- Carries the type data of a robot's wrist, where a fitter can read it without a drawing.
- It lies on a flat pad on the wrist's painted iron casting. The pad is 52 × 36 mm, with corners of 5 mm radius.
- Grease lies behind that wall, so the wall must stay whole.
- The wrist turns and tilts all day. Nothing may stand out far enough to catch a sleeve or a cleaning cloth.
- Paper dust, ink mist and wet wiping.
- It carries no load beyond its own weight.
- One on each robot, 3,000 a year.

Screws or rivets would need holes in a wall that holds grease, so the plate is glued on and has no holes. It is 0.5 mm sheet, thin enough to lie flat under an adhesive film and to leave almost no edge.

At 48 × 32 mm it stays 2 mm inside the pad all round. That margin takes up hand placing and keeps the rim on flat metal. The corners have a 3 mm radius, because sharp ones lift first when they are wiped.

The material is aluminium 5052, laser cut and left bare, which stands wet cleaning without paint.

A blank plate would tell the fitter nothing, so the type data is laser engraved in its upper face before it is glued on. It names the wrist's axes, J4 to J6, the payload of 165 kg and the tool flange's pattern, ISO 9409-1-125-6-M10. The engraving is 0.1 mm deep, which wiping doesn't rub off as it would print, and leaves 0.4 mm of sheet under it.

Letters should be at least 2.5 mm high and stay 3 mm inside the rim, on 42 × 26 mm. The capitals are about 3.6 mm high and the small letters 2.7 mm, and the four lines lie within 35 × 23 mm.

CAD program (FreeCAD, mm):

```python
"""Wrist plate."""

import FreeCAD as App
import Part
from FreeCAD import Vector


WRIST_PLATE = (-24, 24, -16, 16, 3)  # x0, x1, y0, y1, corner radius
WRIST_PLATE_T = 0.5
TYPE_DATA = ("WRIST J4-J6", "LOAD 165 kg", "ISO 9409-1", "125-6-M10")  # axes, payload, and the tool flange's pattern on two lines
LETTER_SIZE, LINE_PITCH, ENGRAVED = 5, 6, 0.1  # font size: its small letters are 2.7 high; ENGRAVED: depth

# The letters, in units of 1/6400 of the font size: advance width, then the contours.
# A contour is its start point, then a straight edge (x, y) or a smooth curve
# (control x, y, point x, y, control x, y, point x, y, ...) at a time.
EM, ASCENDER, LINE_HEIGHT = 6400, 5941, 7450
KERNING = {"-J": 356, "LO": -228, "OA": -116}  # added to the advance between two letters
LETTERS = {
    " ": (2034,),
    "-": (2309, [(313, 2009), (1997, 2009), (1997, 1497), (313, 1497), (313, 2009)]),
    "0": (4072,
          [(2034, 4750),
           (2819, 4750, 3233, 4129, 3647, 3509, 3647, 2328, 3647, 1150, 3233, 529, 2819, -91, 2034, -91,
            1250, -91, 836, 529, 422, 1150, 422, 2328, 422, 3509, 836, 4129, 1250, 4750, 2034, 4750)],
          [(2034, 4250),
           (1547, 4250, 1301, 3770, 1056, 3291, 1056, 2328, 1056, 1369, 1301, 889, 1547, 409, 2034, 409,
            2525, 409, 2770, 889, 3016, 1369, 3016, 2328, 3016, 3291, 2770, 3770, 2525, 4250, 2034, 4250)]),
    "1": (4072,
          [(794, 531), (1825, 531), (1825, 4091), (703, 3866), (703, 4441), (1819, 4666), (2450, 4666),
           (2450, 531), (3481, 531), (3481, 0), (794, 0), (794, 531)]),
    "2": (4072,
          [(1228, 531), (3431, 531), (3431, 0), (469, 0), (469, 531),
           (828, 903, 1448, 1529, 2069, 2156, 2228, 2338),
           (2531, 2678, 2651, 2914, 2772, 3150, 2772, 3378, 2772, 3750, 2511, 3984, 2250, 4219, 1831, 4219,
            1534, 4219, 1204, 4116, 875, 4013, 500, 3803),
           (500, 4441),
           (881, 4594, 1212, 4672, 1544, 4750, 1819, 4750, 2544, 4750, 2975, 4387, 3406, 4025, 3406, 3419,
            3406, 3131, 3298, 2873, 3191, 2616, 2906, 2266),
           (2828, 2175, 2409, 1742, 1991, 1309, 1228, 531)]),
    "4": (4072,
          [(2253, 4666), (3047, 4666), (3047, 1625), (3713, 1625), (3713, 1100), (3047, 1100), (3047, 0),
           (2419, 0), (2419, 1100), (313, 1100), (313, 1709), (2253, 4666)],
          [(2419, 4116), (825, 1625), (2419, 1625), (2419, 4116)]),
    "5": (4072,
          [(691, 4666), (3169, 4666), (3169, 4134), (1269, 4134), (1269, 2991),
           (1406, 3038, 1543, 3061, 1681, 3084, 1819, 3084, 2600, 3084, 3056, 2656, 3513, 2228, 3513, 1497,
            3513, 744, 3044, 326, 2575, -91, 1722, -91, 1428, -91, 1123, -41, 819, 9, 494, 109),
           (494, 744),
           (775, 591, 1075, 516, 1375, 441, 1709, 441, 2250, 441, 2565, 725, 2881, 1009, 2881, 1497,
            2881, 1984, 2565, 2268, 2250, 2553, 1709, 2553, 1456, 2553, 1204, 2497, 953, 2441, 691, 2322),
           (691, 4666)]),
    "6": (4072,
          [(3366, 4563), (3366, 3988),
           (3128, 4100, 2886, 4159, 2644, 4219, 2406, 4219, 1781, 4219, 1451, 3797, 1122, 3375, 1075, 2522),
           (1259, 2794, 1537, 2939, 1816, 3084, 2150, 3084, 2853, 3084, 3261, 2657, 3669, 2231, 3669, 1497,
            3669, 778, 3244, 343, 2819, -91, 2113, -91, 1303, -91, 875, 529, 447, 1150, 447, 2328,
            447, 3434, 972, 4092, 1497, 4750, 2381, 4750, 2619, 4750, 2861, 4703, 3103, 4656, 3366, 4563)],
          [(2113, 2584),
           (1688, 2584, 1439, 2293, 1191, 2003, 1191, 1497, 1191, 994, 1439, 701, 1688, 409, 2113, 409,
            2538, 409, 2786, 701, 3034, 994, 3034, 1497, 3034, 2003, 2786, 2293, 2538, 2584, 2113, 2584)]),
    "9": (4072,
          [(703, 97), (703, 672),
           (941, 559, 1184, 500, 1428, 441, 1663, 441, 2288, 441, 2617, 861, 2947, 1281, 2994, 2138),
           (2813, 1869, 2534, 1725, 2256, 1581, 1919, 1581, 1219, 1581, 811, 2004, 403, 2428, 403, 3163,
            403, 3881, 828, 4315, 1253, 4750, 1959, 4750, 2769, 4750, 3195, 4129, 3622, 3509, 3622, 2328,
            3622, 1225, 3098, 567, 2575, -91, 1691, -91, 1453, -91, 1209, -44, 966, 3, 703, 97)],
          [(1959, 2075),
           (2384, 2075, 2632, 2365, 2881, 2656, 2881, 3163, 2881, 3666, 2632, 3958, 2384, 4250, 1959, 4250,
            1534, 4250, 1286, 3958, 1038, 3666, 1038, 3163, 1038, 2656, 1286, 2365, 1534, 2075, 1959, 2075)]),
    "A": (4378,
          [(1831, 4666), (2547, 4666), (4325, 0), (3669, 0), (3244, 1197), (1141, 1197), (716, 0), (50, 0),
           (1831, 4666)],
          [(2188, 4044), (1331, 1722), (3047, 1722), (2188, 4044)]),
    "D": (4928,
          [(628, 4666), (1925, 4666),
           (3281, 4666, 3915, 4102, 4550, 3538, 4550, 2338, 4550, 1131, 3912, 565, 3275, 0, 1925, 0),
           (628, 0), (628, 4666)],
          [(1259, 4147), (1259, 519), (2022, 519),
           (2988, 519, 3436, 956, 3884, 1394, 3884, 2338, 3884, 3275, 3436, 3711, 2988, 4147, 2022, 4147),
           (1259, 4147)]),
    "I": (1888, [(628, 4666), (1259, 4666), (1259, 0), (628, 0), (628, 4666)]),
    "J": (1888,
          [(628, 4666), (1259, 4666), (1259, 325),
           (1259, -519, 939, -900, 619, -1281, -91, -1281),
           (-331, -1281), (-331, -750), (-134, -750),
           (284, -750, 456, -515, 628, -281, 628, 325),
           (628, 4666)]),
    "L": (3566, [(628, 4666), (1259, 4666), (1259, 531), (3531, 531), (3531, 0), (628, 0), (628, 4666)]),
    "M": (5522,
          [(628, 4666), (1569, 4666), (2759, 1491), (3956, 4666), (4897, 4666), (4897, 0), (4275, 0),
           (4275, 4097), (3072, 897), (2438, 897), (1234, 4097), (1234, 0), (628, 0), (628, 4666)]),
    "O": (5038,
          [(2522, 4750),
           (3503, 4750, 4090, 4092, 4678, 3434, 4678, 2328, 4678, 1225, 4090, 567, 3503, -91, 2522, -91,
            1538, -91, 948, 565, 359, 1222, 359, 2328, 359, 3434, 948, 4092, 1538, 4750, 2522, 4750)],
          [(2522, 4238),
           (1834, 4238, 1429, 3725, 1025, 3213, 1025, 2328, 1025, 1447, 1429, 934, 1834, 422, 2522, 422,
            3209, 422, 3611, 934, 4013, 1447, 4013, 2328, 4013, 3213, 3611, 3725, 3209, 4238, 2522, 4238)]),
    "R": (4447,
          [(2841, 2188),
           (3044, 2119, 3236, 1894, 3428, 1669, 3622, 1275),
           (4263, 0), (3584, 0), (2988, 1197),
           (2756, 1666, 2539, 1819, 2322, 1972, 1947, 1972),
           (1259, 1972), (1259, 0), (628, 0), (628, 4666), (2053, 4666),
           (2853, 4666, 3247, 4331, 3641, 3997, 3641, 3322, 3641, 2881, 3436, 2590, 3231, 2300, 2841, 2188)],
          [(1259, 4147), (1259, 2491), (2053, 2491),
           (2509, 2491, 2742, 2702, 2975, 2913, 2975, 3322, 2975, 3731, 2742, 3939, 2509, 4147, 2053, 4147),
           (1259, 4147)]),
    "S": (4063,
          [(3425, 4513), (3425, 3897),
           (3066, 4069, 2747, 4153, 2428, 4238, 2131, 4238, 1616, 4238, 1336, 4038, 1056, 3838, 1056, 3469,
            1056, 3159, 1242, 3001, 1428, 2844, 1947, 2747),
           (2328, 2669),
           (3034, 2534, 3370, 2195, 3706, 1856, 3706, 1288, 3706, 609, 3251, 259, 2797, -91, 1919, -91,
            1588, -91, 1214, -16, 841, 59, 441, 206),
           (441, 856),
           (825, 641, 1194, 531, 1563, 422, 1919, 422, 2459, 422, 2753, 634, 3047, 847, 3047, 1241,
            3047, 1584, 2836, 1778, 2625, 1972, 2144, 2069),
           (1759, 2144),
           (1053, 2284, 737, 2584, 422, 2884, 422, 3419, 422, 4038, 858, 4394, 1294, 4750, 2059, 4750,
            2388, 4750, 2728, 4690, 3069, 4631, 3425, 4513)]),
    "T": (3909,
          [(-19, 4666), (3928, 4666), (3928, 4134), (2272, 4134), (2272, 0), (1638, 0), (1638, 4134),
           (-19, 4134), (-19, 4666)]),
    "W": (6328,
          [(213, 4666), (850, 4666), (1831, 722), (2809, 4666), (3519, 4666), (4500, 722), (5478, 4666),
           (6119, 4666), (4947, 0), (4153, 0), (3169, 4050), (2175, 0), (1381, 0), (213, 4666)]),
    "g": (4063,
          [(3481, 434),
           (3481, -459, 3084, -895, 2688, -1331, 1869, -1331, 1566, -1331, 1297, -1286, 1028, -1241, 775, -1147),
           (775, -588),
           (1028, -725, 1275, -790, 1522, -856, 1778, -856, 2344, -856, 2625, -561, 2906, -266, 2906, 331),
           (2906, 616),
           (2728, 306, 2450, 153, 2172, 0, 1784, 0, 1141, 0, 747, 490, 353, 981, 353, 1791,
            353, 2603, 747, 3093, 1141, 3584, 1784, 3584, 2172, 3584, 2450, 3431, 2728, 3278, 2906, 2969),
           (2906, 3500), (3481, 3500), (3481, 434)],
          [(2906, 1791),
           (2906, 2416, 2648, 2759, 2391, 3103, 1925, 3103, 1463, 3103, 1205, 2759, 947, 2416, 947, 1791,
            947, 1169, 1205, 825, 1463, 481, 1925, 481, 2391, 481, 2648, 825, 2906, 1169, 2906, 1791)]),
    "k": (3706,
          [(581, 4863), (1159, 4863), (1159, 1991), (2875, 3500), (3609, 3500), (1753, 1863), (3688, 0),
           (2938, 0), (1159, 1709), (1159, 0), (581, 0), (581, 4863)]),
}


def curve(points):
    """A smooth quadratic spline through every second point, with the others as its control points."""
    poles = [points[0]] + points[1::2] + [points[-1]]
    knots, span = [0.0, 1.0], 1.0
    for i in range(2, len(points) - 2, 2):
        span *= (points[i + 1] - points[i]).Length / (points[i] - points[i - 1]).Length
        knots.append(knots[-1] + span)
    spline = Part.BSplineCurve()
    spline.buildFromPolesMultsKnots(poles, [3] + [1] * (len(knots) - 2) + [3], knots, False, 2)
    return spline.toShape()


def contour_wire(contour, origin):
    """The closed wire of one contour of a letter whose baseline starts at origin."""
    scale = LETTER_SIZE / EM
    edges = []
    at = origin + Vector(*contour[0], 0) * scale
    for run in contour[1:]:
        points = [at] + [origin + Vector(x, y, 0) * scale for x, y in zip(run[::2], run[1::2])]
        edges.append(Part.LineSegment(*points).toShape() if len(points) == 2 else curve(points))
        at = points[-1]
    return Part.Wire(edges)


def engraving(line, y, z):
    """The solids of a line of text centred on (0, y), from its floor at z upwards."""
    scale = LETTER_SIZE / EM
    advances = [LETTERS[char][0] + KERNING.get(line[i:i + 2], 0) for i, char in enumerate(line)]
    x = -sum(advances) / 2 * scale
    baseline = y + (LINE_HEIGHT / 2 - ASCENDER) * scale
    solids = []
    for char, advance in zip(line, advances):
        contours = LETTERS[char][1:]
        if contours:
            wires = [contour_wire(contour, Vector(x, baseline, z)) for contour in contours]
            face = Part.makeFace(wires, "Part::FaceMakerBullseye")
            solids.extend(face.extrude(Vector(0, 0, 2 * ENGRAVED)).Solids)
        x += advance * scale
    return solids


x0, x1, y0, y1, radius = WRIST_PLATE
thickness = WRIST_PLATE_T

plate = Part.makeBox(x1 - x0, y1 - y0, thickness, Vector(x0, y0, 0))
plate = plate.makeFillet(radius, [e for e in plate.Edges if e.BoundBox.ZLength > thickness / 2])

letters = []
for k, line in enumerate(TYPE_DATA):
    letters += engraving(line, ((len(TYPE_DATA) - 1) / 2 - k) * LINE_PITCH, thickness - ENGRAVED)

result = plate.cut(letters)
Part.show(result)
```
